Motor shaft for the arm's large joints, 3,000 a year. Positions in mm from the front face of the front bearing; minus is toward the gear.

- A 17 mm cable tube runs right through and turns 101 times slower.
- −36.6 to −32.6: grease seal on 20 mm
- −32 to −22: wave generator, bore 22 mm with a flat 10.2 mm off the axis; a 2.4 mm recess in its front takes a retaining ring
- −5 to −1: grease seal on 25 mm
- 0 to 7 and 44 to 51: 6805 bearings, bore 25 mm
- 13.5 to 39.5: rotor, bore 28 mm, bonded
- from 53.3: clutch discs, 22 mm bore with the same flat
- from 60.5: M22 × 0.5 nut, which must stop hard on the shaft's end at 64.5

Torque is 1.9 N m at peak and 2.65 N m when the clutch slips. Speed is 3,030 rpm.

Everything has to slide on from one end or the other, so the diameters fall away from the rotor: 28, 25, 22 and 20 mm toward the gear, and 28, 25 and 22 mm toward the clutch. A 30 mm collar, 2 mm wide, stops the rotor.

The 18 mm bore leaves 0.5 mm round the cable tube. The wall is then only 1.2 mm under the 0.8 mm deep flats. Even if it were that thin all round, 2.65 N m would give 4 MPa in shear, so strength doesn't choose the steel. The seal tracks do: they must be hard, and 42CrMo4 can be hardened there.

A circlip groove of 21 mm lies inside the wave generator's recess and holds it against the 25 mm shoulder. Behind the fine thread is a short plain end that centres the nut. The shaft is turned, the flats are milled, and the bearing and wave generator seats are ground to a light press fit.

The part in build123d (millimetres):

```python
"""Large motor shaft. The front face of the front bearing, the brief's zero, lies at z = -33 here; z points toward the clutch."""

from dataclasses import dataclass
from build123d import *

SHOULDER_OFFSET = 146
SLIP = 0.02
BOND = 0.025  # for retaining compound
BEARING_GRIP = 0.004  # k5, ground, against a shoulder
CAM_GRIP = 0.006  # m5, ground, between a shoulder and a circlip
EDGE = 0.4
SEAM_GAP = 2.4
BAND_GROOVE = 1.5
SHIELD_THICK = 5
SHAFT_FLAT = 0.8
CAM_RECESS = 2.4  # for the wave generator's circlip
STAR = dict(arms=3, neck=2.2, head=2.5, neck_blend=3, thick=2, rise=4, clear=0.5)  # head: the flared end of an arm
CLUTCH = dict(lining=0.5, plate=1, cone=0.4, shim=0.3, play=0.1, friction=0.35)  # cone: what is left of the disc springs' rise
HUB = dict(shaft_end=11.5, web=0.8, race=12.5, flange=16, rings=19, ring=1.6, lip=0.7, nut=18, tube_end=23.5)  # the hub is the shaft's nut: heights over the end shield, but web, ring and lip are sizes
FINE_PITCH, THREAD_PILOT = 0.5, 1.7  # on motor shaft and cable tube; the plain end centres hub and nut
BOARD = 1.6
ENCODER_PILLAR, DRIVE_PILLAR = 22, 28
BEARINGS = {"6805": (25, 37, 7), "6804": (20, 32, 7), "6803": (17, 26, 5), "6801": (12, 21, 5), "6901": (12, 24, 6), "6001": (12, 28, 8), "3002": (15, 32, 13)}
CIRCLIPS = {15: (14.3, 1, 2.2), 17: (16.2, 1, 2.3), 22: (21, 1.2, 2.8), 32: (33.7, 1.2, 3.2)}  # DIN 471, and DIN 472 in the bore: groove, thickness, width


@dataclass(eq=False)
class Module:
    """One size of joint. Sizes ending in _r are radii."""
    name: str
    barrel_r: float
    neck_r: float
    face: float  # from the port's axis down to the face of the next link
    offset: float  # from the port's axis to that of the link that carries the output
    top: float
    rim: tuple  # heights of the housing's slanted rim: away from the port, at the port
    brim: tuple  # the same for the cap
    dish_r: float
    spigot_r: float
    spigot: float
    screw: int
    screw_lengths: tuple  # port, output, gear
    port_pin: int
    web: float
    gear: str
    gear_r: float
    gear_bolt_r: float
    spline_r: float
    spline_bolt_r: float
    pitch_r: float
    gear_widths: tuple  # circular spline, crossed roller bearing, flexspline flange, wave generator
    shell_r: float
    shell_flange: float
    ledge_thick: float
    stator_r: float
    rotor_r: float
    stack: float
    coil: float
    bearing: str
    tube_bearing: str
    seal_r: float
    inner_seal: tuple  # outside radius, width
    lead_hole: float
    lead_angle: float
    clutch_r: float
    plate_r: float  # reaches past the disc springs' rim
    star_r: float
    star_root: tuple  # an arm's width, and its fillet
    block_screw_x: float
    shelf_x: float
    motor_ring: tuple  # inner radius, outer radius, the sensor's radius, pole pairs, sensor
    output_ring: tuple
    disc: tuple  # a disc spring: outside, bore, thickness, free height
    discs: int  # nested
    cap_pillar: int
    bus_angle: float
    leads: tuple  # free lengths: motor, brake, encoders
    watts: int
    motor: tuple  # N m and amps that it bears without end
    torques: tuple  # at the joint: rated (motor x ratio x 0.8, and the reducer's limit too), and the peak that the drive allows
    speed: int
    grams: dict

    def __post_init__(self):
        self.port = self.offset - self.face
        self.groove_r = self.neck_r - BAND_GROOVE
        self.mouth = SEAM_GAP - self.face
        self.recess = (self.screw + 1 - self.spigot) / 2 - self.face
        self.spline_z = self.recess + self.web
        self.roller_z = self.spline_z + self.gear_widths[0]
        self.hat_z = self.roller_z + self.gear_widths[1]
        self.shell_z = self.hat_z + self.gear_widths[2]
        self.ledge_z = self.shell_z + self.shell_flange
        self.journal_r, self.race_r, self.race = BEARINGS[self.bearing][0] / 2, BEARINGS[self.bearing][1] / 2, BEARINGS[self.bearing][2]
        self.floor_z = self.shell_z + 1 + self.race
        self.stack_z = self.floor_z + 1 + self.coil
        self.coil_top = self.stack_z + self.stack + self.coil
        self.shield_z = self.coil_top + 3
        self.deck = self.shield_z + SHIELD_THICK
        self.rear_race_z = self.deck - 2 - self.race
        self.star_z = self.deck + STAR["rise"]
        self.plate_z = self.star_z - CLUTCH["lining"] - CLUTCH["plate"]
        self.disc_z = self.plate_z - self.discs * self.disc[2] - CLUTCH["cone"]
        self.shim_z = self.disc_z - CLUTCH["shim"]
        self.hub_z = self.star_z + STAR["thick"] + CLUTCH["lining"] + CLUTCH["plate"]
        self.tube_race_z = self.deck + HUB["race"]
        self.rings_z = self.deck + HUB["rings"]
        self.encoder_z = self.deck + ENCODER_PILLAR
        self.drive_z = self.deck + DRIVE_PILLAR
        self.well_z = self.drive_z + BOARD + self.cap_pillar
        self.cam_z = self.spline_z + 3
        self.pilot_z = self.spline_z + 2.4
        self.inner_seal_z = self.pilot_z - self.inner_seal[1]
        self.seat_r = self.journal_r - 1.5
        self.nose_r = self.seat_r - 1
        self.tube_r, self.tube_race_r = BEARINGS[self.tube_bearing][0] / 2, BEARINGS[self.tube_bearing][1] / 2
        self.hub_r = self.tube_race_r + 3
        self.pilot_r = self.pitch_r + 1.5
        self.pillar_r = self.shell_r - 3
        self.board_r = self.pillar_r + 5
        self.lead_r = (self.rotor_r + self.stator_r + 1) / 2
        self.o_ring_r = self.gear_bolt_r - 5.25
        self.lip_r = self.motor_ring[1] + HUB["lip"]
        self.block_x = self.star_r + STAR["clear"]
        self.bushing_r = self.tube_r - 0.5


LARGE = Module("Large", barrel_r=61, neck_r=59.5, face=71, offset=SHOULDER_OFFSET, top=80, rim=(24, 63), brim=(42, 67), dish_r=33,
               spigot_r=54, spigot=10, screw=4, screw_lengths=(12, 25, 35), port_pin=10, web=5.5,
               gear="SHG-25", gear_r=55, gear_bolt_r=51, spline_r=42.5, spline_bolt_r=38.5, pitch_r=31.5, gear_widths=(10, 21, 3, 10),
               shell_r=46, shell_flange=6, ledge_thick=6.5, stator_r=40, rotor_r=25, stack=25, coil=6,
               bearing="6805", tube_bearing="6803", seal_r=16, inner_seal=(13, 4), lead_hole=8, lead_angle=220,
               clutch_r=14.5, plate_r=18, star_r=28.5, star_root=(5.2, 4), block_screw_x=36, shelf_x=17, disc=(34.6, 22.4, 0.5, 1.2), discs=3,
               motor_ring=(20.5, 27.8, 24.3, 64, "iC-MU"), output_ring=(10, 17.25, 13.5, 32, "iC-MU150"),
               cap_pillar=25, bus_angle=9, leads=(85, 55, 45), watts=400, motor=(1.75, 9.7), torques=(140, 157), speed=180,
               grams=dict(flexspline=150, spline=200, cam=140, inner=330, outer=420, stator=570, rotor=250, disc=2.1))


def eased(*points):
    """An (r, z) outline, counter-clockwise, with its square outside corners chamfered; a third number gives that corner's own chamfer."""
    out = []
    for before, corner, after in zip(points[-1:] + points[:-1], points, points[1:] + points[:1]):
        here, size = Vector(corner[:2]), corner[2] if len(corner) > 2 else EDGE
        come, go = (here - Vector(before[:2])).normalized(), (Vector(after[:2]) - here).normalized()
        out += [here - come * size, here + go * size] if size and come.cross(go).Z > 0.99 else [here]
    return [(round(p.X, 4), round(p.Y, 4)) for p in out]


def section(points):
    with BuildSketch(Plane.XZ) as sketch:
        Polygon(*points, align=None)
    return sketch.sketch


def sleeve(inner, outer, low, high, edge=0):
    return section(eased((inner, low, edge * bool(inner)), (outer, low, edge), (outer, high, edge), (inner, high, edge * bool(inner))))


def circlip_groove(size, face, way):
    """The groove's section, from the face of the part that the ring holds onward (way: 1 or -1); the far wall takes the thrust."""
    groove, thick, _ = CIRCLIPS[size]
    return sleeve(*sorted((groove / 2, size - groove / 2)), *sorted((face, face + way * (thick + 0.1))))


def threaded_end(r, end):
    """The outside of a fine thread's end, with its plain pilot at the nut's core size."""
    pilot = r - FINE_PITCH / 2 - SLIP / 2
    return [(r - SLIP, end - THREAD_PILOT - FINE_PITCH / 2), (pilot, end - THREAD_PILOT), (pilot, end, 0.15)]


def shaft_seats(s):
    """From and to, for the wave generator and for clutch and encoder hub; each has a flat."""
    return (s.cam_z, s.cam_z + s.gear_widths[3]), (s.shim_z, s.deck + HUB["shaft_end"])


def shaft_outline(s, stock=0):
    (front, cam), (star, end) = shaft_seats(s)
    bore, nose, seat, journal = s.tube_r + 0.5, s.nose_r + stock, s.seat_r + CAM_GRIP + stock, s.journal_r + BEARING_GRIP + stock
    tip, shoulder, collar = s.inner_seal_z + 0.5, s.journal_r + 1.5 - BOND, s.stack_z - 0.5
    return eased((bore, tip, 0.2), (nose, tip, EDGE + stock), (nose, front), (seat, front, 0.2 + stock), (seat, cam), (journal, cam, 0.3 + stock), (journal, s.floor_z),
                 (shoulder, s.floor_z, 0.2), (shoulder, collar - 2), (s.journal_r + 2.5, collar - 2, 0.2), (s.journal_r + 2.5, collar, 0.2), (shoulder, collar),
                 (shoulder, s.rear_race_z, 0.3), (journal, s.rear_race_z), (journal, star, 0.3 + stock), (s.seat_r - SLIP, star), *threaded_end(s.seat_r, end), (bore, end, 0.2))


s = LARGE

with BuildPart() as shaft:
    revolve(section(shaft_outline(s)), Axis.Z)
    revolve(circlip_groove(2 * s.seat_r, s.cam_z + CAM_RECESS, -1), Axis.Z, mode=Mode.SUBTRACT)
    for low, high in shaft_seats(s):
        with Locations((s.seat_r - SHAFT_FLAT, 0, low)):
            Box(2, 2 * s.seat_r, high - low, align=(Align.MIN, Align.CENTER, Align.MIN), mode=Mode.SUBTRACT)

result = shaft.part
```
